A dancing doll is shaken by an unbalanced weight on an upright steel wire, 1.2 mm thick, that spins in her body at 2,400 to 3,400 rpm. The weight should push sideways with about 1 N at the lower speed and 2 N at the upper. It sits at the wire's lower end. Above it is a bearing tab, with its underside 41.2 mm over the table; below it the leg flanges end at 36.1 mm. The body's inner wall comes within 11.3 mm of the wire in front and behind. Only 0.3 N mm of torque is available, and the weight must never work loose. Quantity: 50,000 a year.

At 2,400 rpm, or 251 rad/s, 1 N asks for 1 / 251² kg m, about 16 g mm. In a space 5.1 mm high that calls for a dense metal, and zinc can be cast to shape in one shot.

A half disc gives the most unbalance for its radius and height. With 10 mm radius and 3.6 mm height it weighs about 3.9 g, with its centre 4.0 mm off the wire, or 15.6 g mm. It keeps 1.3 mm from the wall, 0.4 mm below the tab and 1.1 mm above the legs.

A hub of 2.4 mm radius closes round the wire on the empty side, blended in with 1.2 mm fillets. I cast the weight directly round the wire, which should be knurled there. That avoids a press fit that shaking could loosen. The sides have 2 degrees of draft.

CAD program (build123d, mm):

```python
"""Weight. It shakes the doll round, and its drag in the wire's bearings holds the speed down. It hangs under the bearing tab, so it goes in on its wire.
The wire runs along z, and z = 0 is the weight's underside, 37.2 mm over the table."""

from build123d import *

DRAFT = 1.0
WIRE_D = 1.2
WEIGHT_R = 10
WEIGHT_HUB_R = 2.4
WEIGHT_HEIGHT = 3.6
WEIGHT_FILLET = 1.2


def rod(start, end, r, end_r=None):
    way = Vector(end) - Vector(start)
    plane = Plane(origin=start, z_dir=way)
    return Solid.make_cone(r, end_r, way.length, plane) if end_r else Solid.make_cylinder(r, way.length, plane)


with BuildPart() as weight:
    with BuildSketch():
        Circle(WEIGHT_R)
        split(bisect_by=Plane.YZ)
        Circle(WEIGHT_HUB_R)
        fillet(vertices().filter_by(lambda v: abs(v.X) < 0.01), WEIGHT_FILLET)
    extrude(amount=WEIGHT_HEIGHT, taper=2 * DRAFT)
    add(rod((0, 0, -1), (0, 0, WEIGHT_HEIGHT + 1), WIRE_D / 2), mode=Mode.SUBTRACT)

result = weight.part
```
